Between the hand lever and the pull rod of one-handed grass shears, a coupling passes on 340 N of pull and up to 67 N of push. Taking the axis of its 4 mm cross pin as datum, the lever is a 3.04 mm plate that reaches 4.8 mm forward of the pin and swings about 12° in the coupling; the rod comes from the front, square to the pin, with an M5 × 0.8 thread that ends 6 mm ahead of the pin and turns 90° each way in use. The coupling's front end, 12.5 mm ahead of the pin, meets a fixed sleeve of 10.4 mm diameter and so limits the opening stroke; the frame stands 11.5 mm to one side, grass and water get in, and 100,000 are made a year.

A round clevis does the job: tapped in front for the rod, forked behind for the lever. At this volume it is cold headed from C10C steel; the fork is sawn, the holes drilled and tapped, and the part is zinc plated.

The diameter is 9 mm. A 3.4 mm slot gives the lever 0.36 mm of side room and leaves cheeks 2.8 mm thick at the middle. The slot's floor is 5 mm ahead of the pin, just clear of the lever's end.

The thread runs right through to the slot, so the tap has an exit. Its length is 7.5 mm, one and a half diameters, and the rod fills 6.5 mm of it. Grease lets the rod turn there.

Behind the pin hole 1.85 mm of steel remains. Tear-out stress is at most 340 / (4 × 1.85 × 2.3) = 20 MPa, so the end can stay short. The flat front face is the opening stop.

The part in CadQuery (millimetres):

```python
"""Coupling. A clevis along z, tapped for the rod; z points rearward, and the cross pin's axis is at z = 18.5."""

import cadquery as cq

PLATE = 3.04
FLARE = (10.4, 0.8)
SWIVEL_WASHER = (16, 8.4, 1.6)
WAVE_GAP = 0.6
SLEEVE_END = PLATE + WAVE_GAP + SWIVEL_WASHER[2] + FLARE[1]
CROSS_PIN = (18.5, 0)
PIN_D = 4
COUPLING_D, COUPLING_END, CLEVIS = 9, 22.4, (3.4, 13.5)  # slot width and z of its floor
ROD_M = 5


r, front = COUPLING_D / 2, SLEEVE_END
coupling = (
    cq.Workplane("XY", origin=(0, 0, front))
    .circle(r)
    .extrude(COUPLING_END - front)
    .faces(">Z").edges().fillet(0.5)
    .faces("<Z").edges().fillet(0.3)
    .faces("<Z").workplane()
    .hole(ROD_M, CLEVIS[1] + 2 - front)
)
slot = cq.Workplane("XY", origin=(0, 0, CLEVIS[1])).box(
    2 * COUPLING_D, CLEVIS[0], COUPLING_END, centered=(True, True, False)
)
pin_hole = (
    cq.Workplane("XZ", origin=(0, 0, CROSS_PIN[0]))
    .circle(PIN_D / 2 + 0.05)
    .extrude(COUPLING_D, both=True)
)

result = coupling.cut(slot).cut(pin_hole)
```
